Inside each fork of a pallet truck, a 5 mm sensor cable runs past a moving push rod and roller arm. It needs a guard.

- The fork is a steel channel, open below, of 6.35 mm plate. The cable follows the inside face of one flange, 14 mm below the web's underside.
- Pin ends on the arm sweep past 13.6 mm from that face.
- The cable must be covered from 70 to 890 mm behind the heel plate. Beyond that it runs free, to the sensor at one end and a grommet at the other.
- The guard stays in the fork for life, through pallet knocks and floor dirt.
- Two forks a truck, 600 guards a year.

A plain tube does it: sawn to length, with no bend and no bracket. Clips would need screws in a space that the arm sweeps, so the tube is stitch-welded to the flange. That calls for mild steel, the same S235 as the fork.

The outside is 11.1 mm. Lying against the flange, it leaves 2.5 mm to the passing pin ends. The wall is 2.2 mm, thick enough for short welds onto 6.35 mm plate without burning through. The bore of 6.7 mm lets a 5 mm cable be pushed through, though not with a plug on it, so the sensor's cable must come with a bare end. The saw leaves the bore's ends square, with a burr that would cut the cable's jacket. So both ends are deburred and countersunk 0.5 mm, to 7.7 mm across, before the tube is welded in.

At 840 mm long, placed from 60 to 900 mm behind the heel plate, it covers the whole stretch with 10 mm over at each end.

CAD program (FreeCAD, mm):

```python
"""Conduit. Keeps the tip sensor's cable from the arm and the rod.

z runs along the tube, away from the heel plate; z = 0 lies 60 mm behind that plate.
"""

import FreeCAD as App
import Part
from FreeCAD import Vector

CONDUIT_D = 11.112
CONDUIT_WALL = 2.2
CONDUIT_L = 840
CONDUIT_SINK = 0.5  # countersink at both ends of the bore, so that no burr cuts the cable

tube = Part.makeCylinder(CONDUIT_D / 2, CONDUIT_L)
bore = Part.makeCylinder(CONDUIT_D / 2 - CONDUIT_WALL, CONDUIT_L + 2, Vector(0, 0, -1))
tube = tube.cut(bore)

bore_ends = [
    e for e in tube.Edges
    if isinstance(e.Curve, Part.Circle) and e.Curve.Radius < (CONDUIT_D - CONDUIT_WALL) / 2
]
tube = tube.makeChamfer(CONDUIT_SINK, bore_ends)

result = tube
Part.show(result)
```
